Design the joint between an underwater motor housing and the tube that holds it under a survey boat. The housing is a mild steel sleeve, 86 mm outside with a 4 mm wall, lying level. An 18 mm hole in its top passes two motor leads. The sleeve ends 20 mm ahead of the hole's middle and 37 mm behind it, and a cap with an O-ring fits into each end.

The tube, of anodised aluminium, stands upright over that hole. Measured up from the sleeve's axis, it has an M22 x 1.5 thread from 47 to 58, a shoulder at 61, and above that a plain 25 mm diameter, h9. Its bore is 17 mm, and the way for the leads must stay open.

A stone strike puts 800 N on the rim of the propeller's guard, along the sleeve and as much as 65 mm below its axis. The joint is permanent and under water, and no water may reach the leads. Quantity: 240 a year.

It has to become one with a steel sleeve, so I make it of the same S235 and weld it all round. It is turned, bored and tapped from bar, and its foot is cut to an 86 mm saddle that sits on the sleeve. The sleeve ends only 3 mm ahead of it, so the fillet's legs are 2.5 mm, and the sleeve's bore and O-ring seats are finished after welding. Bare S235 rusts under water, so the sleeve's bore and seats are then zinc-plated, with the socket plugged, and socket and sleeve are painted outside.

The bore is 25.15 mm from the top at 79 down to 61, which leaves 0.15 to 0.2 mm for an anaerobic retaining compound round the tube. The same compound seals and locks the thread. Below it the M22 x 1.5 thread runs through to the saddle and keeps the way for the leads open. Once the compound has set hard, the 18 mm of plain bore takes the tube's bending above the thread; a soft sealant would leave it to the thread.

With 34 mm outside, the wall is 4.4 mm round the bore and 6 mm at the weld. Strength is no problem: at the seat, 800 N x (61 + 65) mm = 101 N m over 2,700 mm³ gives 37 MPa. At the weld, 800 N x (43 + 65) mm = 86 N m over the 1,590 mm³ of its 1.75 mm throat gives 54 MPa. The top edge is chamfered 3 x 4 mm.

The model, in FreeCAD:

```python
"""Strut socket. z up from the sleeve's axis, which lies along x; its saddle sits on the sleeve."""

import FreeCAD as App
import Part
from FreeCAD import Vector

POD_R = 43
STRUT_D = 25
STRUT_SHOULDER = 61
STRUT_THREAD = 22
SOCKET_BORE = STRUT_D + 0.15  # room for the drawn tube's tolerance and the retaining compound
SOCKET_R, SOCKET_FOOT, SOCKET_TOP, SOCKET_CHAMFER = 17, 38, 79, (3, 4)

chamfer_z = SOCKET_TOP - SOCKET_CHAMFER[1]
body = Part.makeCylinder(SOCKET_R, chamfer_z - SOCKET_FOOT, Vector(0, 0, SOCKET_FOOT))
tip = Part.makeCone(SOCKET_R, SOCKET_R - SOCKET_CHAMFER[0], SOCKET_CHAMFER[1], Vector(0, 0, chamfer_z))
socket = body.fuse(tip)

sleeve = Part.makeCylinder(POD_R, 4 * POD_R, Vector(0, 0, -2 * POD_R))
socket = socket.cut(sleeve.rotated(Vector(0, 0, 0), Vector(0, 1, 0), 90))

thread = Part.makeCylinder(STRUT_THREAD / 2, SOCKET_TOP)
bore = Part.makeCylinder(SOCKET_BORE / 2, SOCKET_TOP - STRUT_SHOULDER, Vector(0, 0, STRUT_SHOULDER))
socket = socket.cut(thread).cut(bore)

result = socket.removeSplitter()
Part.show(result)
```
